This is the back surface of a flooding flying wing that lives outdoors and in sea water; 40 are needed a year. With x from the centre line, y from the chord plane and z from the feet, it spans x ±908 behind a nose seam at z 764 (z 338 at the tips) and meets the lower skin at y = 0. The section is 21% thick, with a nose pod 70 high, and ribs, spars and frames are bonded inside.

Openings: elevons, x ±91 to ±818 below z 181.5; ducts, 74 diameter at (±361, 373); boom sockets, 54 × 46 at x ±453 on the leading edge; servo covers, 84 × 57 at (±456, 329.5); hatches, x ±80 at z 284–361 and from 529 forward, and x ±230 at z 388–504, reaching 365–527 at x ±88 to ±192; sensors, 49.5 at (-207, 320) and 31.5 at (181, 320); and fittings, 6.4 at (±271, 400). Air load is about 430 Pa at 3 g.

The skin must be large, smooth and weatherproof, yet it carries only a light pressure between ribs. I thermoform it from ASA, which stands sunlight and water, and paint it. Forty a year pay for one form but not for an injection mould nearly two metres long.

Parting the wing on the chord plane makes this half widest at its open edge, so it lifts straight off the form. The wall is 1.0 mm; the bonded ribs and frames give it stiffness.

All openings are routed after forming, in one direction, so their places do not depend on how the sheet stretched. The middle hatch opening is 460 mm wide, with tabs that widen it from 116 to 162 mm along z. The edge stands back 0.15 mm from the chord plane, and as much from the nose seam, which leaves a narrow joint to fill. The trailing edge stays open, to drain the wing.

The model, in build123d:

```python
"""Upper skin."""

import math
from functools import cache
from build123d import *

BACK, BELLY = -1, 1
RIGHT, LEFT = 1, -1
SIDES = (RIGHT, LEFT)
BUTT = 0.15  # the skins' edges stand back by this much
REACH = 200  # length of a cut that goes right through
TIP_X = 908
LE_ROOT, LE_TIP = 643, 338
TE_ROOT, TE_TIP = 51, 45
THICKNESS, CREST = 0.21, 0.3
TE_LAND = 1  # keeps the skins apart: the wing floods and drains along its trailing edge
SKIN = 1.0
POD_HEIGHT = {BACK: 70, BELLY: 60}
POD_CHIN = {BACK: 0, BELLY: 7}
POD_FULLNESS = {BACK: -0.07, BELLY: 0.15}
POD_FROM, POD_FULL = 430, 610
POD_ROWS = [
    (0, 807, 0, 770, 0, 0, 1),
    (34, 807, 27, 770, 12, 0, 1),
    (64, 807, 50, 770, 23, 0, 1),
    (85, 802, 63, 768, 32, 0, 1),
    (98, 787, 70, 760, 40, 0, 1),
    (102, 762, 73, 742, 47, 0, 1),
    (107, 728, 75, 710, 54, 0.1, 1),
    (118, 690, 78, 664, 61, 0.3, 1),
    (138, 651, 83, 612, 69, 0.5, 1),
    (166, 615, 93, 562, 81, 0.55, 0.9),
    (196, 589, 113, 516, 102, 0.45, 0.7),
    (224, 573, 148, 474, 140, 0.25, 0.45),
    (250, 561, 197, 438, 193, 0.05, 0.2),
    (274, 551, 251, 411, 250, 0, 0.05),
]
BLEND_X = (300, 340)
NOSE_SEAM = 764  # the cap is a sintered piece of its own
HULL_Z = 446
HATCHES, HATCH_HALF, HATCH_R = ("nose", "middle", "rear"), 80, 4
NOSE_HATCH_FROM, REAR_HATCH = 529, (284, 361)
MID_HATCH_X, MID_HATCH_HALF, MID_TAB_X, MID_TAB_HALF = 230, 58, (88, 192), 81
FITTING_X, FITTING_Z = 271, 400
BAY = (91, 818)
TIP_SCREWS = [(TIP_X - 7, z) for z in (248, 195, 142, 96)]
DOWEL_HOLE = 3.8
ELEVON_SEAM = 181.5
BELLY_GAP = 8  # lets the elevon's lower edge swing in
ARM_X = 456
COVER = (84, 57)
COVER_Z = 329.5
BOOM_X = 453
SOCKET_NOTCH = (54, 46)
DUCT_THRUSTER = (361, -1, 373)
DUCT_D, DUCT_BELLY_D = 73, 87
USBL_X = -207
MODEM_X = 181
ACOUSTIC_Z = 320
USBL_D = 48
MODEM_D = 30
STAND_WALL = 2
DVL_D = 66
DVL_Z = 324
GNSS_X = -49
GNSS_Z = 323
GNSS_SCREWS = 56
DOWELS = {x: [(x + s * (d / 2 + STAND_WALL), ACOUSTIC_Z) for s in SIDES] for x, d in ((USBL_X, USBL_D), (MODEM_X, MODEM_D))} | {GNSS_X: [(GNSS_X, GNSS_Z + s * GNSS_SCREWS / 2) for s in SIDES]}


def leading(x):
    return LE_ROOT + (LE_TIP - LE_ROOT) * abs(x) / TIP_X


def trailing(x):
    return TE_ROOT + (TE_TIP - TE_ROOT) * abs(x) / TIP_X


def chord_point(x, share):
    return leading(x) - share * (leading(x) - trailing(x))


def crown(x, z, side=BACK):
    """Height over the chord plane behind the crest; ahead of it, the level to which the flank climbs."""
    x = abs(x) if abs(x) > 90 else 45 + x * x / 180
    chord = leading(x) - trailing(x)
    u = max((leading(x) - z) / chord, CREST)
    height = 5 * THICKNESS * chord * (0.2969 * u ** 0.5 - 0.126 * u - 0.3516 * u ** 2 + 0.2843 * u ** 3 - 0.1015 * u ** 4)
    height += TE_LAND * ((u - CREST) / (1 - CREST)) ** 2
    pod = ease((z - POD_FROM) / (POD_FULL - POD_FROM)) * ease((BLEND_X[0] - x) / 200)
    return height + pod * (POD_HEIGHT[side] - height) - POD_CHIN[side] * max((z - POD_FULL) / (NOSE_SEAM - POD_FULL), 0) ** 2


def ease(t):
    t = min(max(t, 0), 1)
    return t * t * (3 - 2 * t)


def flank(u, crease=0, power=0.5):
    """Share of the crown's height, from the outline (u = 0) to the shoulder (u = 1)."""
    corner = [math.log(1 + math.exp(v / 0.06)) for v in (1 - u, 1)]
    return max(1 - (1 - crease) * max(1 - u, 0) ** 2.33 - crease * corner[0] / corner[1], 0) ** power if u else 0


def row_points(row, side):
    x0, z0, x1, z1, x2, crease, blunt = row
    plan = [(x0 + (x1 - x0) * u, z0 + (z1 - z0) * u, u) for u in (0, 0.012, 0.05, 0.12, 0.22, 0.35, 0.5, 0.66, 0.83, 1)]
    width, run, count = math.hypot(x1 - x0, z1 - z0), z1 - trailing(x2), 10
    start = 0.16 * width * count / run
    for t in (k / count for k in range(1, count + 1)):
        aft = run * (start * t + (1 - start) * t * t * (0.25 + 1.75 * t - t * t))
        plan.append((x2 + (x1 - x2) * math.exp(-aft / 32) * (1 - t), z1 - aft, 1 + aft / width))
    return [Vector(x, side * crown(x, z, side) * flank(u, crease, 0.5 + blunt * POD_FULLNESS[side]), z) for x, z, u in plan]


def plain_row(x):
    return x, leading(x), x, chord_point(x, CREST), x, 0, 0


def flipped(points):
    return [Vector(-p.X, p.Y, p.Z) for p in points]


def sunk(before, here, after, side, depth, in_plane=False):
    """The row of points here, moved depth under the surface."""
    out = []
    for j, p in enumerate(here):
        across = (after[j] - p).normalized() + (p - before[j]).normalized()
        steps = [b - a for a, b in zip(here[j - 1:j + 1], here[j:j + 2])] if j else [Vector(0, side, 0)]
        normal = across.cross(sum((s / s.length ** 2 for s in steps), Vector())).normalized() * side
        q = p - (Vector(0, normal.Y, normal.Z) / (1 - normal.X ** 2) if in_plane else normal) * depth
        out.append(Vector(q.X, side * max(side * q.Y, 0.2) if j else 0, q.Z if j < len(here) - 1 else p.Z))
    return out


def aerofoil(x, side, depth):
    here, after = (row_points(plain_row(v), side) for v in (x, x + 1))
    return sunk([p * 2 - q for p, q in zip(here, after)], here, after, side, depth, in_plane=True)


@cache
def centre_rows(side, depth):
    rows = [row_points(r, side) for r in (*POD_ROWS, plain_row(BLEND_X[0]))]
    rows = [sunk(*three, side, depth) for three in zip([flipped(rows[1]), *rows], rows, rows[1:])]
    rows += [aerofoil(x, side, depth) for x in BLEND_X]
    return [flipped(r) for r in rows[:0:-1]] + rows


def curve(points):
    ends = [Vector(0, points[1].Y, 0), points[-1] * 1.5 - points[-2] * 2 + points[-3] * 0.5]
    return Edge.make_spline(points, ends, parameters=list(range(len(points))), scale=False)


def section(one, other):
    """A closed section between two rows of points."""
    nose = [Edge.make_line(other[0], one[0])] if (one[0] - other[0]).length > 0.5 else []
    other = other if nose else [one[0], *other[1:]]
    return Wire([curve(one), Edge.make_line(one[-1], other[-1]), curve(other), *nose])


@cache
def centre_layer(side, outer, inner):
    return Solid.make_loft([section(a, b) for a, b in zip(centre_rows(side, outer), centre_rows(side, inner))])


def wing_layer(side, outer, inner):
    return Solid.make_loft([section(aerofoil(x, side, outer), aerofoil(x, side, inner)) for x in (BLEND_X[1], TIP_X)], ruled=True)


def spliced(centre, outer):
    """One solid from the centre and an outer panel on each side."""
    faces = [f for part in (centre, outer, outer.mirror(Plane.YZ)) for f in part.faces()]
    return Solid(Shell([f for f in faces if any(abs(abs(v.X) - BLEND_X[1]) > 0.01 or v.X * f.vertices()[0].X < 0 for v in f.vertices())])).fix()


def block(x0, x1, y0, y1, z0, z1):
    return Solid.make_box(x1 - x0, y1 - y0, z1 - z0, Plane((x0, y0, z0)))


def hatch_plan(which, grow=0.0):
    with BuildSketch() as plan:
        if which == "middle":
            with Locations((0, HULL_Z)):
                Rectangle(2 * (MID_HATCH_X + grow), 2 * (MID_HATCH_HALF + grow))
                with GridLocations(sum(MID_TAB_X), 0, 2, 1):
                    Rectangle(MID_TAB_X[1] - MID_TAB_X[0] + 2 * grow, 2 * (MID_TAB_HALF + grow))
            fillet(plan.vertices(), HATCH_R)
        else:
            z0, z1 = REAR_HATCH if which == "rear" else (NOSE_HATCH_FROM, NOSE_SEAM + 20)
            with Locations((0, (z0 + z1) / 2)):
                RectangleRounded(2 * (HATCH_HALF + grow), z1 - z0 + 2 * grow, HATCH_R)
    return plan.sketch


def cover_plan(grow=0.0, side=RIGHT):
    with BuildSketch() as plan:
        with Locations((side * ARM_X, COVER_Z)):
            RectangleRounded(COVER[0] + 2 * grow, COVER[1] + 2 * grow, 1.6)
    return plan.sketch


def socket_plan(grow=0.0, side=RIGHT):
    sweep_angle = math.degrees(math.atan2(LE_TIP - LE_ROOT, TIP_X))
    with BuildSketch() as plan:
        with Locations((side * BOOM_X, leading(BOOM_X))):
            RectangleRounded(SOCKET_NOTCH[0] + 2 * grow, SOCKET_NOTCH[1] + 2 * grow, 14 + grow, rotation=side * sweep_angle)
    return plan.sketch


def skin_openings(side):
    with BuildSketch() as plan:
        for s in SIDES:
            add(socket_plan(side=s))
            with Locations((s * sum(BAY) / 2, ELEVON_SEAM + BELLY_GAP * (side == BELLY) - 75)):
                RectangleRounded(BAY[1] - BAY[0], 150, 3.1)
            with Locations((s * DUCT_THRUSTER[0], DUCT_THRUSTER[2])):
                Circle(DUCT_D / 2 + 0.5 if side == BACK else DUCT_BELLY_D / 2 + 1.4)
        if side == BACK:
            add([hatch_plan(which) for which in HATCHES] + [cover_plan(side=s) for s in SIDES])
            holes = [(USBL_X, ACOUSTIC_Z, USBL_D + 1.5), (MODEM_X, ACOUSTIC_Z, MODEM_D + 1.5), *((s * FITTING_X, FITTING_Z, 6.4) for s in SIDES)]
        else:  # log, tip screws, dowels and vents
            holes = [(0, DVL_Z, DVL_D + 4.4), *((s * x, z, 3.8) for x, z in TIP_SCREWS for s in SIDES), *((*p, DOWEL_HOLE) for pair in DOWELS.values() for p in pair)]
            holes += [(s * x, z, 10) for x, z in ((20, 745), (50, 745), (270, 500), (500, 365), (680, 320), (850, 300)) for s in SIDES]
        for x, z, d in holes:
            with Locations((x, z)):
                Circle(d / 2)
    return plan.sketch


side = BACK

with BuildPart() as part:
    add(spliced(centre_layer(side, 0, SKIN), wing_layer(side, 0, SKIN)))
    add(block(BUTT - TIP_X, TIP_X - BUTT, *sorted((side * BUTT, side * REACH)), 0, NOSE_SEAM - BUTT), mode=Mode.INTERSECT)
    extrude(Plane.XZ * skin_openings(side), REACH, both=True, mode=Mode.SUBTRACT)

result = part.part
```
